A vertical lead screw runs in two 608 bearings (8 × 22 × 7 mm). The lower one sits in an aluminium box. We need the holder for the upper one, at the box's 3 mm lid.

Datum: the lid's underside, up positive. The bearing's lower face is at -5.5. The lid has a 25 mm hole on the screw's axis, chamfered 0.4 mm at its lower edge, but four screws in clearance holes place the lid only roughly. The box has a 28 mm bore below the lid, 6 mm deep, cut in line with the lower bearing's seat. A 12 mm washer and a screw head turn on top of the bearing's inner ring and must be reachable from above.

When the axis is driven into its lower stop, the bearing pushes up with 650 N. A toothed belt also pulls sideways, up to about 130 N. The holder should come off with the lid. Sixty a year.

The lid can carry the bearing but can't place it, so the cup uses both neighbours. A collar of 27.98 mm enters the box's 28 mm bore with 0.02 mm of play and puts the bearing in line with the lower one. A neck of 25.03 mm is pressed into the lid, so the two come off together.

The cup goes into the lid from below. Upward thrust then presses the collar against the lid instead of pushing the neck out: 650 N on about 90 mm² is 7 MPa. The bearing seat is 7 mm deep and opens downward under a 2 mm roof. A 14 mm hole in the roof leaves room for the washer and the key.

I turn it from 6061 bar. Collar and bearing seat are cut in one holding, because those two must run true to each other. The neck is turned to fit the lid afterwards.

The part in build123d (millimetres):

```python
"""Bearing cup. It is pressed into the lid from below, and its collar centres it in the belt box.

The part's z = 0 is the bearing's lower face, 5.5 below the lid's underside; up is positive. BOX_Z and the other _Z values are heights over the machine's table.
"""

from build123d import *

DOWN = (0, 0, -1)
LEAD_IN, PRESS = 0.4, 0.01
BEARING_D = 22
BEARING_W = 7
SPACER_T = 2
PULLEY_L = 15
BOX_Z = (161, 194)
CUP_PILOT = 28
CUP_PLAY = 0.02
Z_BEARING_Z = BOX_Z[0] + 1.5
Z_PULLEY_Z = Z_BEARING_Z + BEARING_W + SPACER_T
CUP_D, CUP_Z = 25, Z_PULLEY_Z + PULLEY_L + SPACER_T


def toward(at, out, x=None):
    """A place whose z axis points along out."""
    return Plane(at, x_dir=x, z_dir=out).location


def outline(*corners):
    """A sketch through corners (x, y) or (x, y, radius)."""
    with BuildSketch() as sketch:
        Polygon(*[c[:2] for c in corners], align=None)
        for x, y, radius in (c for c in corners if len(c) == 3):
            fillet(sketch.vertices().sort_by_distance((x, y, 0))[0], radius)
    return sketch.sketch


def turned(*profile):
    """A body of revolution about z through (diameter, z)."""
    revolve(Plane.XZ * outline(*[(d / 2, z) for d, z in profile]), Axis.Z)


def drilled(points, out, d, depth, lead=0):
    """Holes into a face that looks along out; lead chamfers their mouths."""
    below = (Align.CENTER, Align.CENTER, Align.MAX)
    with Locations(*[toward(p, out) for p in points]):
        Cylinder(d / 2, depth, align=below, mode=Mode.SUBTRACT)
        if lead:
            Cone(d / 2, d / 2 + lead, lead, align=below, mode=Mode.SUBTRACT)


def seat(points, out, d, depth):
    drilled(points, out, d, depth, LEAD_IN)


under_lid, top, d, collar = BOX_Z[1] - CUP_Z, BEARING_W + 2, CUP_D + 3 * PRESS, CUP_PILOT - CUP_PLAY
with BuildPart() as cup:
    turned((0, 0), (collar - 2 * LEAD_IN, 0), (collar, LEAD_IN), (collar, under_lid), (d, under_lid), (d, top - LEAD_IN), (d - 2 * LEAD_IN, top), (0, top))
    seat([(0, 0, 0)], DOWN, BEARING_D - PRESS, BEARING_W)
    drilled([(0, 0, 0)], DOWN, 14, top)

result = cup.part
```
